This case carries motor and gears at the end of a robot vacuum's brush housing. Datum: the brush axis at the housing's end face; positions are (forward, up) in mm.

- Closes the housing's end, an arch of 21.5 inner radius, open below, with its foot 14 under the axis, and joins it at three bosses: (26.5, -11), (-26.2, -11), (-20, 16.7).
- Motor: flange on the housing side at (24.7, 29.4); 10 mm centring boss, two M2.5 threads 16 apart, square to the line of shafts. It turns at 7,800 rpm.
- Middle gear: 30.8 diameter, on a 2 mm steel pin at (12.3, 14.7).
- Output gear: 25.9 diameter, on the brush axis; its hub turns in a 12 x 14 x 3 bush and faces the brush.
- Gear train 10.6 wide; a lid closes the outer side.
- A jammed brush puts 13 N on the output teeth.
- Dust and hair outside, grease inside.
- 100,000 pieces a year.

Gear centres decide how this drive sounds and wears, so motor, pin and bush all sit in one piece. Glass-filled nylon keeps them in place under the 13 N tooth force and beside a warm motor. Moulding forms every seat in one tool.

A 2 mm floor lies against the housing and closes its end. The motor screws to its inner side and is centred in a 10.1 mm hole. The bush is pressed into a 13.96 mm seat, 3 mm deep, and stops on a shoulder. The pin stands in a blind bore with a lead-in.

The gear room follows three circles round the shafts, which leaves about 1.1 mm beyond the tips of the two large gears and keeps the case small. It is 11.2 mm deep, so the 10.6 mm train has 0.3 mm at each side. Four ears outside the wall take the lid's screws, away from grease and gears.

The part in CadQuery (millimetres):

```python
"""Roller gear case. y forward, z up; the brush axis lies at y = -8, z = 20, the housing's end face at x = -80, and the gears lie toward -x."""

import math
import cadquery as cq

DRAFT, WALL = 0.6, 2
SMALL = {"boss": 2.6, "clear": 1.25}
FILLED_PILOT = 0.93  # for the small screws in glass-filled nylon
ROLLER = (-8, 20)
ROLLER_TRAIN_ANGLE = 50
ROLLER_STAGES = ((0.6, 14, 50), (0.8, 17, 31))  # 6.5 to 1
HOUSING_X, HOUSING_R, HOUSING_FOOT, ROLLER_CASE_SPLIT = -80, 21.5, 6, -93.2
HOUSING_SCREWS = ((18.5, 9), (-34.2, 9), (-28, 36.7))
ROLLER_CASE_EARS = ((-21.8, 9.9), (-12.2, 45.4), (18.5, 21.3), (8.4, 63.8))


def polar(r, angle, centre=(0, 0)):
    return centre[0] + r * math.cos(math.radians(angle)), centre[1] + r * math.sin(math.radians(angle))


def shafts(output, stages, angle):
    """Shaft centres of a straight gear train, from the motor to the output."""
    steps = [m * (a + b) / 2 for m, a, b in stages]
    return [polar(sum(steps[k:]), angle, output) for k in range(len(stages) + 1)]


ROLLER_SHAFTS = shafts(ROLLER, ROLLER_STAGES, ROLLER_TRAIN_ANGLE)
ROLLER_MOTOR_SCREWS = [polar(8, ROLLER_TRAIN_ANGLE + a, ROLLER_SHAFTS[0]) for a in (90, 270)]  # 385 motor: M2.5, 16 apart


def plane_at(x):
    return cq.Workplane("YZ", origin=(x, 0, 0))


def discs(r, spots, start, end, draft=0):
    """Round prisms from start to end along x, narrowing toward the end."""
    return plane_at(start).pushPoints(spots).circle(r).extrude(end - start, taper=draft)


def hull(x, a, ra, b, rb):
    """Two circles and their tangents."""
    way = math.degrees(math.atan2(b[1] - a[1], b[0] - a[0]))
    off = math.degrees(math.acos((ra - rb) / math.dist(a, b)))
    return (
        plane_at(x)
        .moveTo(*polar(ra, way + off, a))
        .threePointArc(polar(ra, way + 180, a), polar(ra, way - off, a))
        .lineTo(*polar(rb, way - off, b))
        .threePointArc(polar(rb, way, b), polar(rb, way + off, b))
        .close()
    )


def bores(spots, r, mouth, floor, lead=0.4):
    """Straight seats with a lead-in."""
    lead_end = mouth + math.copysign(lead + 0.1, floor - mouth)
    return discs(r, spots, mouth, floor).union(discs(r + lead, spots, mouth, lead_end, 45))


def arch(x, r):
    """A round top on sides that run tangent to the foot's corners."""
    y, z = ROLLER
    half, drop = r + 0.3, z - HOUSING_FOOT
    tilt = math.degrees(math.acos(r / math.hypot(half, drop)) - math.atan2(drop, half))
    return (
        plane_at(x)
        .moveTo(y - half, HOUSING_FOOT)
        .lineTo(y + half, HOUSING_FOOT)
        .lineTo(*polar(r, tilt, ROLLER))
        .threePointArc((y, z + r), polar(r, 180 - tilt, ROLLER))
        .close()
    )


def roller_case_plan(x, inset=0.0):
    """The circles round the three shafts and their tangents."""
    motor, middle, output = ROLLER_SHAFTS
    ra, rb, rc = 16 - inset, 18.4 - inset, 15.5 - inset
    way = ROLLER_TRAIN_ANGLE
    off_a = math.degrees(math.acos((ra - rb) / math.dist(output, middle)))
    off_b = math.degrees(math.acos((rb - rc) / math.dist(middle, motor)))
    mid = (off_a + off_b) / 2
    return (
        plane_at(x)
        .moveTo(*polar(ra, way + off_a, output))
        .threePointArc(polar(ra, way + 180, output), polar(ra, way - off_a, output))
        .lineTo(*polar(rb, way - off_a, middle))
        .threePointArc(polar(rb, way - mid, middle), polar(rb, way - off_b, middle))
        .lineTo(*polar(rc, way - off_b, motor))
        .threePointArc(polar(rc, way, motor), polar(rc, way + off_b, motor))
        .lineTo(*polar(rb, way + off_b, middle))
        .threePointArc(polar(rb, way + mid, middle), polar(rb, way + off_a, middle))
        .close()
    )


x0, (motor, middle, output) = HOUSING_X, ROLLER_SHAFTS
floor = x0 - WALL
depth = floor - ROLLER_CASE_SPLIT

# End plate
case = arch(x0, HOUSING_R + 2.2).extrude(-WALL, taper=DRAFT)
for spot in HOUSING_SCREWS:
    case = case.union(hull(x0, spot, 3, ROLLER, 8).extrude(-WALL, taper=DRAFT))
case = case.union(roller_case_plan(x0).extrude(-WALL, taper=DRAFT))
case = case.union(discs(SMALL["boss"] + 0.2, ROLLER_CASE_EARS, x0, floor, DRAFT))

# Gear case wall, ears and shaft bosses
case = (
    case.union(roller_case_plan(floor, 0.1).extrude(-depth, taper=DRAFT))
    .union(discs(SMALL["boss"] + 0.1, ROLLER_CASE_EARS, floor, ROLLER_CASE_SPLIT, DRAFT))
    .union(discs(9, [output], x0, x0 + 2))
    .union(discs(2.1, [middle], x0, x0 + 1.2))
)

# Gear room, shaft seats and screw holes
result = (
    case.cut(bores([middle], 1.02, floor, x0 + 0.05, 0.3))
    .cut(roller_case_plan(ROLLER_CASE_SPLIT, 1.8).extrude(depth, taper=DRAFT))
    .cut(bores([output], 6.98, floor, x0 + 1))
    .cut(discs(6.3, [output], x0 + 1, x0 + 2))
    .cut(discs(5.05, [motor], floor, x0))
    .cut(discs(1.4, ROLLER_MOTOR_SCREWS, floor, x0))
    .cut(discs(SMALL["clear"], HOUSING_SCREWS, floor, x0))
    .cut(discs(FILLED_PILOT, ROLLER_CASE_EARS, ROLLER_CASE_SPLIT, floor, DRAFT))
)
```
